As a prosthetic finger bends at the knuckle, a pair of these links, one on each side, pulls the fingertip round with it; they should give a little when the tip is knocked. Each runs between two Ø2 mm pins that lie parallel to the hinges, 42.1 mm apart along the link and offset 1.2 mm sideways. At the lower pin there is 0.9 mm of room under the pin's head, at the upper one a slot 1.2 mm wide. A hard fist pulls about 250 N through each link, the pins turn in it at every stroke, the place gets wet, and 2,400 are needed a year.

A slim link that pulls hard and still springs is best made from wire. Stainless 301 spring wire of 1.6 mm needs no hardening or plating.

The ends are pressed flat and pierced, which gives closed eyes without a weld or a hook that could open. Each flat is 0.64 mm thick and 3.1 mm wide, about the wire's own area, and fits under the pin's head even at the link's slight lean. The 2.1 mm hole leaves 0.66 mm², so 250 N gives 380 MPa.

Both holes lie on the line of pull, 42.16 mm apart, so the eyes are not bent sideways. Between them the wire has a bend of 4° at 20 mm radius, which puts its middle 0.7 mm off that line. This bow is the spring, but only against a push: a knock that curls the tip in bends it further, and at 200 N shortens the link by about 0.1 mm, or 0.6 mm at the fingertip. A knock that bends the tip back pulls the link, and there it hardly gives: even drawn quite straight, the bow frees only 0.03 mm. That knock has to be taken by the rubber pad on which the finger's base can rock 2°. Under a pull of 250 N the bow adds at most about 450 MPa of bending to 125 MPa of pull, against a strength near 1,400 MPa. A push of 200 N is harder on the wire: its middle then stands 1.6 mm off the line, which makes about 800 MPa of bending and 100 MPa of push. Little is left beyond that, for near 340 N in each link, or about 110 N on the back of the fingertip, the wire buckles. How hard a knock leaves it bent must be tried on a finished finger before the year's links are made.

CAD program (build123d, mm):

```python
"""Spring link."""

import math
from build123d import *

MODULE = 0.5
TEETH = 23
SHIFT = 0.5
WORM_PITCH_D = 6
MOTOR_X = -(MODULE * (TEETH + 2 * SHIFT) + WORM_PITCH_D) / 2
FIRST_L = 43.5
FIRST_TILT = 8.7
TIP_BEND = 26.3
LINK_ROOT, LINK_TIP = (-3, 5.75), (3, 5.8)  # the link's bores, from the knuckle and from the middle joint
WIRE_D, WIRE_BOW, BOW_R, ROOT_Y, TIP_Y = 1.6, 4, 20, 6.8, 5.6  # the wires lean in from the lower pin to the upper one
EYE_T, EYE_W, EYE_HOLE, EYE_END, EYE_L, EYE_TAPER = 0.4 * WIRE_D, 1.96 * WIRE_D, 2.1, 2, 4.2, 1.2 * WIRE_D  # the wire's ends are pressed flat and pierced
CUT = Mode.SUBTRACT


def turned(point, degrees):
    """An (x, z) point after a turn about y."""
    c, s = math.cos(math.radians(degrees)), math.sin(math.radians(degrees))
    return point[0] * c + point[1] * s, point[1] * c - point[0] * s


def belt(*wheels):
    """The face inside a belt laid anticlockwise round (x, y, radius); a negative radius is hollow, none is a corner."""
    wheels = [(Vector(w[0], w[1]), w[2] if len(w) > 2 else 0) for w in wheels]
    runs = []
    for (a, ra), (b, rb) in zip(wheels, wheels[1:] + wheels[:1]):
        angle = math.atan2((b - a).Y, (b - a).X) - math.acos((ra - rb) / (b - a).length)
        out = Vector(math.cos(angle), math.sin(angle))
        runs.append((a + out * ra, b + out * rb))
    edges = []
    for (p, q), (r, _) in zip(runs, runs[1:] + runs[:1]):
        edges.append(Edge.make_line(p, q))
        if (r - q).length > 1e-6:
            edges.append(Edge.make_tangent_arc(q, q - p, r))
    return Face(Wire(edges))


def upward(profile, z0, z1):
    """A plan (x, y), extruded along z."""
    return Solid.extrude(Plane.XY.offset(z0) * profile, (0, 0, z1 - z0))


def slab(u0, u1, v0, v1, r=0.0):
    """A rectangle by its sides, with corners of radius r."""
    return belt((u1 - r, v0 + r, r), (u1 - r, v1 - r, r), (u0 + r, v1 - r, r), (u0 + r, v0 + r, r))


def rod(d, start, way, length):
    return Solid.make_cylinder(d / 2, length, Plane(origin=start, z_dir=way))


def cross_hole(d, at, length=40):
    return rod(d, (at[0], -length / 2, at[1]), (0, 1, 0), length)


LINK_END = turned([a + b for a, b in zip((MOTOR_X, FIRST_L), turned(LINK_TIP, TIP_BEND))], FIRST_TILT)
LINK_L = math.dist(LINK_ROOT, LINK_END)
LINK_SPAN = math.hypot(LINK_L, ROOT_Y - TIP_Y)


def link_leg():
    """The straight length from the spring link's end to its bow."""
    half = math.radians(WIRE_BOW / 2)
    return (LINK_SPAN / 2 - BOW_R * math.sin(half)) / math.cos(half) + EYE_END


with BuildPart() as link:
    leg = Rot(0, -WIRE_BOW / 2, 0) * Pos(0, 0, -EYE_END)
    flat, wire = slab(-EYE_W / 2, EYE_W / 2, -EYE_T / 2, EYE_T / 2), Wire.make_circle(WIRE_D / 2)
    add(leg * upward(flat, 0, EYE_L))
    add(leg * Solid.make_loft([Pos(0, 0, EYE_L) * flat.outer_wire(), Pos(0, 0, EYE_L + EYE_TAPER) * Rot(0, 0, -45) * wire], ruled=True))
    add(leg * rod(WIRE_D, (0, 0, EYE_L + EYE_TAPER), (0, 0, 1), link_leg() - EYE_L - EYE_TAPER))
    add(leg * Solid.revolve(Pos(0, 0, link_leg()) * Face(wire), WIRE_BOW / 2, Axis((BOW_R, 0, link_leg()), (0, 1, 0))))
    add(cross_hole(EYE_HOLE, (0, 0)), mode=CUT)
    mirror(about=Plane.XY.offset(LINK_SPAN / 2))

result = link.part
```
